Last pinion of a small servo gearbox, and the most heavily loaded. It spins on a fixed, hardened 1.5 mm pin, resting on the gear below (height 0) and kept in by a housing face at 7.4 mm. Between 0.1 and 4.1 mm it drives the output wheel: brass, 34 teeth, module 0.5, 20° pressure angle, shift −0.35, on 11.0 mm centres. From 4.6 to 7.0 mm it carries its own driving wheel, a brass disc 2.4 mm thick, which must be joined to it for good and is put on from above. At stall the pinion passes 0.29 N m, about 118 N at the teeth; steady load is a quarter. It turns 3.4 times for each turn of the output wheel. Greased, shaken by an engine, up to 70 °C. We need 100,000 a year.

Ten teeth give the 3.4:1 stage on 11 mm centres. A shift of +0.35 matches the wheel's and thickens the roots, which ten unshifted teeth would have undercut. Each tooth works 3.4 times as often as the wheel's, so the material is 42CrMo4 bar, heat-treated before cutting; turning, reaming and hobbing then finish it without later distortion.

The piece is 7.2 mm long, which leaves 0.2 mm of end play. The full teeth, 6.35 mm over the tips, run up to 4.6 mm and end in a shoulder that seats the disc. Above it the same teeth are turned down by 0.6 mm to a 5.75 mm stub, which presses into a toothed hole in the disc. The joint is positive and needs no key. A 0.2 mm chamfer starts the press.

The bore is 1.53 mm on the 1.5 mm pin. With nearly 1.3 mm of wall under the teeth, pressing hardly closes it.

The model, in CadQuery:

```python
"""Pinion C. Its lower end, height 0 in the brief, lies at z = 26.3."""

import math
import cadquery as cq

module, teeth, shift, angle, backlash = 0.5, 10, 0.35, 20, 0.03
tip_d = module * (teeth + 2 + 2 * shift)
root_d = tip_d - 4.5 * module

wheel_c_z = (30.9, 33.3)
pinion_c_z = (26.3, 33.5)
stub_cut = 0.6
pin_bore = 1.53


def polar(r, angle):
    return r * math.cos(angle), r * math.sin(angle)


def toothed(z):
    """Outline of an involute gear with a tooth on +x, drawn at height z."""
    pressure, pitch_r = math.radians(angle), module * teeth / 2
    base_r, tip_r, root_r = pitch_r * math.cos(pressure), tip_d / 2, root_d / 2
    thickness = module * (math.pi / 2 + 2 * shift * math.tan(pressure)) - backlash

    def half_angle(r):
        roll = math.acos(min(base_r / r, 1))
        return thickness / (2 * pitch_r) + math.tan(pressure) - pressure - math.tan(roll) + roll

    foot_r = root_r + 0.25 * module  # the hob rounds the root below this
    pitch = 2 * math.pi / teeth
    middle_r = (base_r + tip_r) / 2
    foot, flank, tip = half_angle(base_r), half_angle(middle_r), half_angle(tip_r)

    outline = cq.Workplane("XY", origin=(0, 0, z)).moveTo(*polar(foot_r, -foot))
    for middle in (k * pitch for k in range(teeth)):
        outline = (
            outline.lineTo(*polar(base_r, middle - foot))
            .threePointArc(polar(middle_r, middle - flank), polar(tip_r, middle - tip))
            .threePointArc(polar(tip_r, middle), polar(tip_r, middle + tip))
            .threePointArc(polar(middle_r, middle + flank), polar(base_r, middle + foot))
            .lineTo(*polar(foot_r, middle + foot))
            .threePointArc(polar(root_r, middle + pitch / 2), polar(foot_r, middle + pitch - foot))
        )
    return outline.close()


bottom, top = pinion_c_z
shoulder = wheel_c_z[0]
tip_r = tip_d / 2
stub_r = (tip_d - stub_cut) / 2

# The turned blank of the pinion, as (radius, z): its stub runs from the shoulder to the nearer end.
blank = (
    cq.Workplane("XZ")
    .polyline(
        [
            (0, top),
            (stub_r - 0.2, top),
            (stub_r, top - 0.2),
            (stub_r, shoulder),
            (tip_r + 1, shoulder),
            (tip_r + 1, bottom),
            (0, bottom),
        ]
    )
    .close()
    .revolve(360, (0, 0, 0), (0, 1, 0))
)

result = (
    toothed(bottom)
    .extrude(top - bottom)
    .intersect(blank)
    .faces(">Z")
    .workplane(origin=(0, 0, top))
    .hole(pin_bore)
)
```
